- Shields a wire feeder on a welding robot from spatter and knocks, on one long side, the front and above.
- Datum: lower front corner of the feeder's shelf on the guarded side, the right one seen from behind; x back, y across, z up. The shelf is 299 x 176 x 12, with its upright corners rounded to 6.
- Shelf threads, M5, at z 6: side edge at x 38 and 210; front edge at y 38 and 158.
- The feeder reaches back to x 286 and up to z 224, where its pressure screws are.
- The other long side stays open for threading wire.
- Through the front: a 42 mm torch plug at y 142, z 126, pushed in after the guard is on, and an M12 gas union at y 78, z 28.
- Hot spatter all day; 120 a year.

Three walls that meet at a corner can come from one sheet with two bends, so there is nothing to weld. I use 2 mm stainless steel 304: spatter would burn paint off, and bare stainless needs none.

The long side is the middle of the blank. The front and the roof fold from it, each 180 deep, to cover the 176 shelf. A 5.5 mm notch where the bends meet keeps them from tearing. If it ran on along the whole edge between roof and front, it would leave a slit 5 mm wide and about 175 long that lets spatter in. So beyond the notch the roof comes 5.5 further forward, over the front, and the front rises 2.5, to 1 mm under the roof. That leaves only this 1 mm and a small gap at the corner, the notch itself, 5.5 mm each way. The roof is bent first, so that the front can go past square beneath it and spring back.

The roof is 50 mm above the feeder, so fingers reach the pressure screws from the open side. The side is 306 long and covers the feeder's whole length. Its lower edge laps the shelf's edge, where two M5 screws at the side and two at the front hold it.

The plug's hole is 48, which leaves 3 mm all round a 42 mm plug. The union's hole is 12.5.

The part in OpenSCAD (millimetres):

```openscad
/*
Feeder guard. The side wall's outer face lies on z = 0.

x runs forward, with the shelf's front edge at 174; y runs down, with the shelf's underside at -236;
z runs across, with the shelf's guarded edge at 2.
*/

$fn = 96;
eps = 0.01;

CLEAR_M5 = 5.5;

FEEDER_Z = 236;
SHELF_NEAR = -108;
GUARD_SCREWS = [[-36, FEEDER_Z + 6], [136, FEEDER_Z + 6]];
GUARD_FRONT_SCREWS = [for (y = [-70, 50]) [y, FEEDER_Z + 6]];
WIRE_Y = 34;
WIRE_Z = 362;
GUARD_FROM = -130;
GUARD_TO = 176;
GUARD_UNDER = 232;
GUARD_TOP = 512;
GUARD_DEEP = 180;
GUARD_T = 2;
GUARD_R = 2;
GUARD_FRONT_HOLES = [for (s = GUARD_FRONT_SCREWS) [-s[1], s[0] - SHELF_NEAR + GUARD_T]];
GAS_UNION = [-30, 264];
GAS_HOLE = [-GAS_UNION[1], GAS_UNION[0] - SHELF_NEAR + GUARD_T];
GAS_HOLE_D = 12.5;
GUARD_PORT = 48;
GUARD_PORT_OUT = WIRE_Y - SHELF_NEAR + GUARD_T;
GUARD_NOTCH = GUARD_T + GUARD_R + 1.5;
GUARD_GAP = 1;  // from the front's upper edge to the roof
ROOF_LIP = 20;

// A rectangle with only the corner at the origin rounded
module corner_square(size, r) {
    hull() {
        translate([r, r]) circle(r);
        translate([r, 0]) square([size[0] - r, size[1]]);
        translate([0, r]) square([size[0], size[1] - r]);
    }
}

// Sheet bent at the origin, with its outer faces along +x and +y
module bent_section(size, t, r) {
    difference() {
        corner_square(size, r + t);
        translate([t, t]) corner_square(size, r);
    }
}

// A hole through the front; at is (y, z)
module front_hole(at, d) {
    translate([GUARD_TO - GUARD_T - eps, at[0], at[1]])
        rotate([0, 90, 0])
            cylinder(d = d, h = GUARD_T + 2 * eps);
}

module guard() {
    difference() {
        union() {
            // Side and front
            translate([GUARD_TO, -GUARD_UNDER, 0])
                rotate([90, 0, 0])
                    linear_extrude(GUARD_TOP - GUARD_NOTCH - GUARD_UNDER)
                        mirror([1, 0])
                            bent_section([GUARD_TO - GUARD_FROM, GUARD_DEEP], GUARD_T, GUARD_R);

            // Roof
            translate([GUARD_FROM, -GUARD_TOP, 0])
                rotate([90, 0, 90])
                    linear_extrude(GUARD_TO - GUARD_NOTCH - GUARD_FROM)
                        bent_section([ROOF_LIP, GUARD_DEEP], GUARD_T, GUARD_R);

            // Beyond the notch, the roof reaches over the front, and the front rises to meet it
            translate([GUARD_TO - GUARD_NOTCH - eps, -GUARD_TOP, GUARD_NOTCH])
                cube([GUARD_NOTCH + eps, GUARD_T, GUARD_DEEP - GUARD_NOTCH]);
            translate([GUARD_TO - GUARD_T, GUARD_T + GUARD_GAP - GUARD_TOP, GUARD_NOTCH])
                cube([GUARD_T, GUARD_NOTCH - GUARD_T - GUARD_GAP + eps, GUARD_DEEP - GUARD_NOTCH]);
        }

        for (s = GUARD_SCREWS)
            translate([s[0], -s[1], -eps])
                cylinder(d = CLEAR_M5, h = GUARD_T + 2 * eps);

        front_hole([-WIRE_Z, GUARD_PORT_OUT], GUARD_PORT);
        for (at = GUARD_FRONT_HOLES)
            front_hole(at, CLEAR_M5);
        front_hole(GAS_HOLE, GAS_HOLE_D);
    }
}

guard();
```
